Where a robot's forearm rolls by ±150°, four motor leads (5, 4.5, 4.5 and 5 mm, with their plugs already on) twist in a 46 mm tube round a 34 mm plastic sleeve; on the forearm's side something must grip them, so that the twist does not reach their sockets, and must also hold the sleeve in the middle. It sits in a round seat of 55.5 mm diameter and 10 mm depth, coaxial with the sleeve, between a shoulder of 50 mm bore and the tube's end face. The leads go on to the right-hand side of the forearm. It works dry, near greased drives, and 400 a year are used.

Rubber can do both jobs by its own squeeze, without screws or clips. A disc of NBR, which stands grease, is cut from 10 mm sheet, so the seat's depth is filled and the end face shuts it in.

- The outside is 56 mm, 0.5 mm over the seat. The middle hole is 33.5 mm, 0.5 mm under the sleeve.
- The leads' centres lie at 20 mm radius, midway between sleeve and tube, so they run straight through.
- Each lead has its own slot, 0.4 mm narrower than the lead, which grips it without crushing.
- The slots open into the middle hole. Plugs pass through that hole first, the leads are pushed outward into their slots, and the sleeve then closes them in.
- The slots stand 24° apart, centred on the right. About 4 mm of rubber stays between neighbouring leads, and 2.6 mm where the slots meet the middle hole.

CAD program (FreeCAD, mm):

```python
"""Lead comb. -x is the forearm's right, where the slots lie; the face on z = 0 meets the tube's end."""

import FreeCAD as App
import Part
from FreeCAD import Vector

GUIDE_D = 34
COMB_D, COMB_L, COMB_SQUEEZE = 56, 10, 0.5  # the rubber comb that holds the sleeve and grips the wrist motors' leads
GROMMET_GRIP = 0.4
LEAD_R, LEAD_ANGLES = 20, (144, 168, 192, 216)  # the wrist motors' leads lie between tube and sleeve, on the right
WRIST_LEADS = list(zip(LEAD_ANGLES, (5, 4.5, 4.5, 5)))


def slot(angle, r):
    """A slot that opens into the bore and ends round the lead at that angle."""
    inner = 0.7 * LEAD_R
    a, b = Vector(inner, -r, 0), Vector(LEAD_R, -r, 0)
    c, d = Vector(LEAD_R, r, 0), Vector(inner, r, 0)
    wire = Part.Wire([
        Part.LineSegment(a, b).toShape(),
        Part.Arc(b, Vector(LEAD_R + r, 0, 0), c).toShape(),
        Part.LineSegment(c, d).toShape(),
        Part.LineSegment(d, a).toShape(),
    ])
    solid = Part.Face(wire).extrude(Vector(0, 0, COMB_L))
    return solid.rotated(Vector(0, 0, 0), Vector(0, 0, 1), angle)


comb = Part.makeCylinder(COMB_D / 2, COMB_L)
bore = Part.makeCylinder((GUIDE_D - COMB_SQUEEZE) / 2, COMB_L)
# the bore's seam falls in the first slot, so the wall stays whole
comb = comb.cut(bore.rotated(Vector(0, 0, 0), Vector(0, 0, 1), LEAD_ANGLES[0]))
for angle, d in WRIST_LEADS:
    comb = comb.cut(slot(angle, (d - GROMMET_GRIP) / 2))

result = comb
Part.show(result)
```
